At the front of a small tracked robot, a free-turning wheel leads the rubber track round. It has no drive and no adjuster. Distances across are from the track's middle, outboard positive.

- Axle: a fixed stub of the ABS hull, 4.4 mm at its tip and about 4.7 at its root, from a shoulder at -7.85 to its end at +5.45. A screw with a 5.8 flange seats on that end.
- Track: pitch radius 11, twelve links a turn, inner face at radius 10.4. Connectors 4.2 long lie 5.2 to 7.5 from the middle on both edges. Guide lugs 2.4 wide reach in to radius 8.4.
- The nearest road wheel comes within 13.0 of the axle.
- Load: up to 18 N when the track is blocked in reverse.
- About 240 rpm, no lubrication, dusty floors.

The axle is long, so the wheel can run straight on it without a bearing: 18 N on 4.4 x 13 mm is only 0.3 MPa. Moulded ABS is cheap and bears that pressure, but the stub is ABS too, and ABS running dry on ABS squeals and wears fast, the more so in dust. So the wheel is moulded in acetal, which runs dry on ABS quietly and with little wear. The model gives the finished sizes, and the mould is cut larger for acetal's shrinkage of about 2%. The bore is 4.6 at its outer end and widens inward with the stub's taper, which keeps 0.2 of play all along.

The wheel spans -7.7 to +5.3 on the axle. That leaves 0.15 at the shoulder and 0.15 under the screw's flange, so a tight screw doesn't brake it. The screw lies in a recess 7 across.

Two discs of twelve teeth stand between the connectors and keep the track in step on both edges. Their tips are at radius 11.5, which clears the road wheel by 1.5. The flanks lean 30°, since these teeth only follow and should let go easily.

Two rings of radius 10.4 carry the band and guide the lugs between them. The drum is hollowed from inboard, round a hub with a wall of about 1.2.

The part in build123d (millimetres):

```python
"""Idler, moulded in acetal, since it runs dry on a stub of ABS. Sizes are as finished; the mould allows for shrinkage."""

import math
from build123d import *

DRAFT = 0.6
LEAN = math.tan(math.radians(DRAFT))
PLAY = 0.2  # on the diameter of moulded running fits
LEAD_IN = 0.3
UP = (Align.CENTER, Align.CENTER, Align.MIN)
RIB_T = 1.2
HUB_D = 6.5
HUB_TOP = 5.3
AXLE_D = 4.4
TEETH, ROOT_D, TIP_LAND, FLANK_H, GULLET_NICK_D = 12, 19.6, 0.5, 1.2, 0.9
IDLER_TIP_D, IDLER_FLANK = 23, 30
DISC_IN, DISC_OUT, DRUM_D = 6.1, 7.7, 14
RING_IN, RING_OUT = 1.4, 2.7
CAP_D, CAP_H, RECESS_D, DIMPLE_CIRCLE_D = 10.4, 0.4, 7, 13.4
PITCH_R = 11
BAND_IN = -0.6


def polar(r, angle, about=(0, 0)):
    return about[0] + r * math.cos(math.radians(angle)), about[1] + r * math.sin(math.radians(angle))


def outline(points, plane=Plane.XY, inset=0):
    with BuildSketch(plane) as sketch:
        with BuildLine():
            Polyline(*points, close=True)
        make_face()
        if inset:
            offset(amount=-inset, kind=Kind.INTERSECTION)
    return sketch.sketch


def turned(profile, mode=Mode.ADD):
    """Revolves (radius, z) points about z."""
    revolve(outline(profile, Plane.XZ), Axis.Z, mode=mode)


SKY = 70


def axle_bore(z_in):
    """The (radius, z) points of a bore that runs on a drafted stub axle, from its outer end to z_in."""
    r = (AXLE_D + PLAY) / 2
    wide = r + (HUB_TOP - z_in) * LEAN
    return [(r, HUB_TOP), (wide, z_in + LEAD_IN), (wide + LEAD_IN, z_in)]


def toothed_disc(z, tip_d, flank):
    tip_r, foot_r = tip_d / 2, tip_d / 2 - FLANK_H
    tip, foot = math.degrees(TIP_LAND / tip_d), math.degrees((TIP_LAND / 2 + FLANK_H * math.tan(math.radians(flank))) / foot_r)
    with BuildSketch(Plane.XY.offset(z)) as disc:
        with BuildLine():
            for k in range(TEETH):
                a, b = 360 * k / TEETH, 360 * (k + 1) / TEETH
                Polyline(polar(foot_r, a - foot), polar(tip_r, a - tip), polar(tip_r, a + tip), polar(foot_r, a + foot))
                ThreePointArc(polar(foot_r, a + foot), polar(ROOT_D / 2, (a + b) / 2), polar(foot_r, b - foot))
        make_face()
        with PolarLocations(ROOT_D / 2 + 0.2, TEETH, 180 / TEETH):
            Circle(GULLET_NICK_D / 2, mode=Mode.SUBTRACT)
    return disc.sketch


def toothed_drum(tip_d, flank):
    """Two toothed discs, and two rings that carry the track and guide its lugs."""
    drum, ring, cheek = DRUM_D / 2, PITCH_R + BAND_IN, ROOT_D / 2 - 0.4
    half = [(drum, RING_IN - 0.1), (ring, RING_IN + 0.1), (ring, RING_OUT - 0.1), (drum, RING_OUT + 0.1), (drum, DISC_IN - 0.15), (cheek, DISC_IN), (cheek, DISC_OUT), (0, DISC_OUT)]
    turned([(r, -z) for r, z in reversed(half)] + half)
    for z in (-DISC_OUT, DISC_IN):
        extrude(toothed_disc(z, tip_d, flank), DISC_OUT - DISC_IN, dir=(0, 0, 1))
    turned([(0, DISC_OUT), (CAP_D / 2, DISC_OUT), (CAP_D / 2 - 0.2, DISC_OUT + CAP_H), (0, DISC_OUT + CAP_H)])
    with Locations((0, 0, DISC_OUT - 0.3)):
        with PolarLocations(DIMPLE_CIRCLE_D / 2, TEETH, 180 / TEETH):
            Cone(0.25, 0.45, 0.3, align=UP, mode=Mode.SUBTRACT)


def drum_pocket(hub, top):
    wide = DRUM_D / 2 - RIB_T + 0.1
    turned([(hub, -DISC_OUT), (wide, -DISC_OUT), (wide - 0.2, top), (hub + 0.2, top)], Mode.SUBTRACT)


with BuildPart() as idler:
    toothed_drum(IDLER_TIP_D, IDLER_FLANK)
    drum_pocket(HUB_D / 2 + 0.2, HUB_TOP - RIB_T)
    turned([(0, SKY), (RECESS_D / 2 + SKY * LEAN, SKY), (RECESS_D / 2, HUB_TOP), *axle_bore(-DISC_OUT), (0, -DISC_OUT)], Mode.SUBTRACT)

result = idler.part
```
